- The load-bearing bone inside a robot's right arm, from shoulder hub to hand.
- Datum: shoulder axis, on the hub's dowel line. Positions are (outward, down) in mm.
- Hub: two 7 mm dowels with M5 screws through them, at (0, 28) and (0, 52). They stand in a seat that faces forward, 8 ahead of the axis.
- Upper-arm shells: screws at (12.5, 86) and (25.5, 197), clamping from front and back.
- The elbow is 218 down, straight below the axis; below it the arm leans 9° forward, and the bone's rear face stays 8 ahead of the arm's middle. Measured along the forearm from there: screws at (25.5, 52) and (17.5, 176), hand pegs at (26.5, 216) and (31.5, 262). Screws and pegs are under 4 mm.
- Room inside the shells at the elbow: about 35 wide. The thumb's root lies inward of the lower peg.
- Load: a visitor pulls 100 N sideways at the lower peg; swinging torque up to 7.5 N·m.
- 500 a year.

A sideways pull bends the arm in the plane of its width, so a flat plate on edge to that pull is the natural bone. I cut it by laser from 8 mm aluminium 6061-T6 and bend it once, by 9°, with a 32 mm inside radius that this hard temper can bear.

The plate is about 40 mm wide near the lower dowel and narrows to 26 mm at the elbow. The worst section is there, at the shell screw's 4 mm hole: 100 N × 278 mm gives about 35 MPa. The hand end is cut back on the inner side to clear the thumb.

The dowels take some 1.9 kN, since they are only 24 mm apart. Their holes are 7.02 mm wide, finer than a laser holds in 8 mm plate, so both are cut small; the upper is then reamed and the lower milled. The lower one is lengthened to 7.6 mm along the arm, so the hub's spacing and the plate's need not agree, while its flanks still carry the sideways force.

The M5 screws can't bear directly on the plate. Their 8.5 mm heads overlap these holes by 0.7 mm at most, and a full preload of 7 kN on the 14 mm² left at the slot would be 500 MPa, where the aluminium yields at about 240. The heads would sink in and the screws work loose. So I put a steel washer under each head, 10 mm wide and 1 mm thick (ISO 7089). It bears on 36 mm² at the slot, which brings the pressure down to about 200 MPa. With the washer, a 25 mm screw still has about 10 mm of thread in the hub, behind the dowel.

The model, in CadQuery:

```python
"""Right spine, in the robot's frame: origin on the floor at the robot's middle, x to its left, y to its back, z up.
The brief's datum lies at x = -194.5, y = 0, z = 1100. The left spine is built first, then mirrored."""

import math
import cadquery as cq

SHOULDER_Z, ELBOW_Z, ELBOW_BEND = 1100, 882, 9
SPINE_T, SPINE_Y = 8, -12
UPPER_ARM_SCREWS = [(207, 1014), (220, 903)]
FOREARM_SCREWS = [(220, -52), (212, -176)]
HAND_PEGS, PEG_D = [(221, -216), (226, -262)], 4
TONGUE_X = 225
PRESSURE_X = 181.5
PRESSURE_T = 3
LINING_T = 1
HUB_X = PRESSURE_X + PRESSURE_T + LINING_T
HUB_W = 18
HUB_SCREWS = (28, 52)
DOWEL_HOLE = 7.02  # so wide that each M5 head needs a 10 mm washer to bear on the plate
DOWEL_SLOT = 7.6  # the spine's lower hole is this long toward the upper, so the dowels' distance need not agree; its flanks still take the side pull


def tan(degrees):
    return math.tan(math.radians(degrees))


def holes(d, points, plane, both=50):
    """Round holes square to the plane, as tools to subtract."""
    return cq.Workplane(plane).pushPoints(points).circle(d / 2).extrude(both, both=True)


SPINE_TOP_X = HUB_X + HUB_W / 2


def make_left_spine():
    """Runs from the hub to the hand, with the elbow's bend in it."""
    sin, cos = math.sin(math.radians(ELBOW_BEND)), math.cos(math.radians(ELBOW_BEND))
    forearm = cq.Plane(origin=(0, SPINE_Y * cos, ELBOW_Z - SPINE_Y * sin), xDir=(1, 0, 0), normal=(0, -cos, sin))
    top = SHOULDER_Z - HUB_SCREWS[0] + 7
    back, front = SPINE_Y + SPINE_T / 2, SPINE_Y - SPINE_T / 2
    back_knee, front_knee = [ELBOW_Z - y * tan(ELBOW_BEND / 2) for y in (back, front)]
    end_y = HAND_PEGS[-1][1] - 9
    back_end = forearm.toWorldCoords((0, end_y, -SPINE_T / 2))
    front_end = forearm.toWorldCoords((0, end_y, SPINE_T / 2))

    # the strip, bent at the elbow
    spine = (
        cq.Workplane("YZ", origin=(210, 0, 0))
        .polyline([(back, top), (back, back_knee), (back_end.y, back_end.z),
                   (front_end.y, front_end.z), (front, front_knee), (front, top)])
        .close()
        .extrude(35, both=True)
        .edges(cq.selectors.NearestToPointSelector((210, back, back_knee)))
        .fillet(5 * SPINE_T)
        .edges(cq.selectors.NearestToPointSelector((210, front, front_knee)))
        .fillet(4 * SPINE_T)
    )

    outline = (
        cq.Workplane("XZ", origin=(0, 50, 0))
        .polyline([(HUB_X, top), (HUB_X, 1042), (196, 1014), (TONGUE_X - 14, 925), (TONGUE_X - 14, 830), (203, 740), (203, 600), (235, 600),
                   (TONGUE_X + 12, 830), (TONGUE_X + 12, 1000), (226, 1050), (212, top)])
        .close()
        .extrude(150)
    )
    thumb = (
        cq.Workplane(forearm)
        .polyline([(200, -214), (200, -280), (218, -280), (218, -242)])  # clears the root of the thumb
        .close()
        .extrude(SPINE_T, both=True)
    )
    slot = (
        cq.Workplane("XZ")
        .center(SPINE_TOP_X, SHOULDER_Z - HUB_SCREWS[1])
        .slot2D(DOWEL_SLOT, DOWEL_HOLE, 90)
        .extrude(50)
    )
    return (
        spine.intersect(outline)
        .cut(thumb)
        .cut(holes(DOWEL_HOLE, [(SPINE_TOP_X, SHOULDER_Z - HUB_SCREWS[0])], cq.Plane.named("XZ")))
        .cut(slot)
        .cut(holes(PEG_D, UPPER_ARM_SCREWS, cq.Plane.named("XZ")))
        .cut(holes(PEG_D, FOREARM_SCREWS + HAND_PEGS, forearm))
    )


part = make_left_spine()

result = part.mirror("YZ")
```
